At the end of each arm of a cleaning drone, a speed controller lies on a metal base below the motor. It needs a cover. Half the pods fly upside down.

Datum: on the motor's axis at the arm tube's level; x outward, z toward the motor.
- Base: flat at z = 0. Its edge is an arc of radius 41 at the nose, with flanks about 33 out narrowing to 20 at x = −46.
- Tube: 25 mm, ending at x = −42. A clamp on it ends at x = −63.
- Controller: 52 x 27, centred at x = −1, top at z = 8.
- Spacers: four, 6 mm across, at (±12.5, ±19), carrying the motor at z = 12. Its 24 mm pilot reaches down to z = 11.
- Motor plug: 20 (in y) x 8, at x = −19.
- Lamp lens: at the nose, radius 39 to 41.5, ±29°, 5 high.
- No motor load; water jets, condensation. 400 a year.

The spacers carry the motor, so the shell only keeps water out. It is hollow, with columns and a half-round barrel over the tube. Sintered PA12 makes that in one piece without a mould, which suits 400 a year.

The top is at z = 11.5, 0.5 mm clear of the motor, and the floor of the pilot's recess is at 10.5, as far below the pilot. Sintering can add 0.3 mm and the sealant under the rim about 0.2, which just uses up that gap. A gap of 0.2 would be 0.3 mm too little, and the motor could then stand on plastic instead of its spacers.

The roof is 2.2 mm thick and leaves 1.3 mm above the controller. Each spacer passes through a column with a 6.3 mm hole, so its opening doesn't lead straight into the controller's room. The pilot sits in a blind recess with a 1.2 mm floor, which keeps water in the pod away from the motor's bearings.

The nose slopes down to a pocket for the lens. Near the tube's end is a 3.6 mm drain hole, to be plugged on pods where it faces the sky. Seven low ribs run round the barrel. The rim is a plain flat edge, so it can be bedded in sealant on the base. The columns' feet, the half-round bore over the tube, and the top and ends of the lens need sealant too, or water creeps in there.

The slot for the motor plug leaves a 0.2 mm gap round the plug. Left open, it would let water into the controller's room on upright pods, and out of it into the motor on hanging ones. So a 1.5 mm bead of neutral-cure silicone is laid along the slot's edge just before the motor is set down, and the motor squeezes it into the gap. The bead's section is 1.8 mm², and the gap takes only 0.2 x 2.2 = 0.44; the rest spreads under the motor. Whoever changes a motor lays a new bead.

The model, in CadQuery:

```python
"""Pod shell. A cover only; it is bedded in sealant on the base."""

from math import cos, radians, sin
import cadquery as cq

SEAL_HOLE = 3.6
ARM_D = 25
POD_NOSE_R, POD_NOSE_ANGLE = 41, 32
POD_FLANK = [(6, 33, 30), (-18, 30, 20), (-46, 20, 20)]
POD_MOUTH, POD_HALF, TUBE_END = -81, 20, -42
CLAMP_END = -63
DRAIN_X = -34  # base and shell each have a drain; the one that faces the sky is plugged
MOTOR_Z, MOTOR_SPACER_D = 12, 6  # the motor stands on metal spacers, just clear of the shell
SHELL_TOP, SHELL_ROOF, SHELL_SKIRT, SHELL_SLOPE, SHELL_WALL, SHELL_NOSE_TOP = MOTOR_Z - 0.5, 2.2, 6.5, 4, 2.5, 30  # the gap under the motor takes up sintering's error and the sealant
BARREL_R, RIB_R, RIB_W, RIB_PITCH, RIB_FIRST, RIB_COUNT = 16, 17.2, 2, 4, -62, 7
MOTOR_SCREWS = [(x, y) for x in (-12.5, 12.5) for y in (-19, 19)]
PHASE_X = -19
PHASE_PLUG = (20, 8)
PHASE_PLAY = 0.4
LENS_ANGLE = 29
LENS_H = 5
PILOT_D = 24
PILOT_H = 1


def pod_outline(mouth=POD_MOUTH):
    nose = (POD_NOSE_R * cos(radians(POD_NOSE_ANGLE)), POD_NOSE_R * sin(radians(POD_NOSE_ANGLE)))
    flank = [nose, *POD_FLANK, (mouth, POD_HALF)]
    corners = flank + [(p[0], -p[1], *p[2:]) for p in reversed(flank)]
    wire = (
        cq.Workplane("XY")
        .polyline([c[:2] for c in corners])
        .threePointArc((POD_NOSE_R, 0), nose)
        .close()
        .val()
    )
    for c in corners:
        if len(c) > 2:
            corner = min(wire.Vertices(), key=lambda v: (v.Center() - cq.Vector(c[0], c[1], 0)).Length)
            wire = wire.fillet2D(c[2], [corner])
    return wire


def pod_slope(inset, z0, z1, start=0.0):
    """The pod's outline drawn in from height z0 to z1; it runs on past the mouth."""
    wire = pod_outline(POD_MOUTH - 30)
    sections = [
        (wire.offset2D(-by)[0] if by else wire).moved(cq.Location(cq.Vector(0, 0, z)))
        for z, by in ((z0, start), (z1, inset))
    ]
    return cq.Workplane(obj=cq.Solid.makeLoft(sections, True))


def along_tube(profile):
    """A solid about the tube's axis, from (radius, x)."""
    return cq.Workplane("XZ").polyline([(x, r) for r, x in profile]).close().revolve(360, (0, 0), (1, 0))


def ahead_of(x):
    """A block that takes in all of the pod on the nose side of x."""
    return cq.Workplane("XY", origin=(x, 0, 0)).box(200, 200, 200, centered=(False, True, True))


RIBS_X = [RIB_FIRST + k * RIB_PITCH for k in range(RIB_COUNT)]


def lens_sector(inner, outer, angle, height):
    return (
        cq.Workplane("XZ")
        .polyline([(inner, 0), (outer, 0), (outer, height), (inner, height)])
        .close()
        .revolve(2 * angle, (0, 0), (0, 1))
        .rotate((0, 0, 0), (0, 0, 1), -angle)
    )


def phase_slot(height, play=PHASE_PLAY):
    return (
        cq.Workplane("XY", origin=(PHASE_X, 0, 0))
        .slot2D(PHASE_PLUG[0] + play, PHASE_PLUG[1] + play, 90)
        .extrude(height)
    )


start = CLAMP_END + 0.3
ribs = [p for x in RIBS_X for p in ((BARREL_R, x), (RIB_R, x + 0.3), (RIB_R, x + RIB_W - 0.3), (BARREL_R, x + RIB_W))]
barrel = [(0, start), (BARREL_R, start), *ribs, (BARREL_R, -35), (SHELL_TOP - 1, -30), (0, -30)]

shell = (
    cq.Workplane("XY")
    .add(pod_outline(POD_MOUTH - 30))
    .toPending()
    .extrude(SHELL_SKIRT)
    .union(pod_slope(SHELL_SLOPE, SHELL_SKIRT, SHELL_TOP))
    .intersect(ahead_of(start))
)

# the nose slopes down to the lens
nose_slope = (
    cq.Workplane("XZ")
    .polyline([(SHELL_NOSE_TOP, SHELL_TOP), (POD_NOSE_R + 1, SHELL_SKIRT - 0.5), (POD_NOSE_R + 1, SHELL_TOP)])
    .close()
    .revolve(140, (0, 0), (0, 1))
    .rotate((0, 0, 0), (0, 0, 1), -70)
)
shell = shell.cut(nose_slope).union(along_tube(barrel))
shell = shell.intersect(cq.Workplane("XY").box(300, 200, 100, centered=(True, True, False)))

# room for the speed controller and the lamp
room = (
    pod_slope(SHELL_WALL + 1, -1, LENS_H, SHELL_WALL)
    .union(pod_slope(POD_NOSE_R - SHELL_NOSE_TOP + 1, LENS_H, SHELL_TOP - SHELL_ROOF, SHELL_WALL + 1))
    .intersect(ahead_of(TUBE_END + 3))
    .cut(cq.Workplane("XY").pushPoints(MOTOR_SCREWS).circle(MOTOR_SPACER_D / 2 + 1.6).extrude(15, both=True))
)
shell = shell.cut(room)

shell = shell.cut(along_tube([(0, POD_MOUTH), (ARM_D / 2 + 0.1, POD_MOUTH), (ARM_D / 2 + 0.1, TUBE_END), (9, TUBE_END), (9, TUBE_END + 5), (0, TUBE_END + 5)]))
shell = shell.cut(lens_sector(POD_NOSE_R - 5, POD_NOSE_R + 2, LENS_ANGLE + 0.3, LENS_H + 0.1))
shell = shell.cut(cq.Workplane("XY").pushPoints(MOTOR_SCREWS).circle((MOTOR_SPACER_D + 0.3) / 2).extrude(30, both=True))
# blind, so that no water reaches the bearings from the pod
shell = shell.cut(cq.Workplane("XY", origin=(0, 0, SHELL_TOP - PILOT_H)).circle((PILOT_D + 0.3) / 2).extrude(5))
shell = shell.cut(phase_slot(MOTOR_Z))  # a bead of silicone fills the gap round the plug
shell = shell.cut(cq.Workplane("XY", origin=(DRAIN_X, 0, 0)).circle(SEAL_HOLE / 2).extrude(30, both=True))

result = shell
```
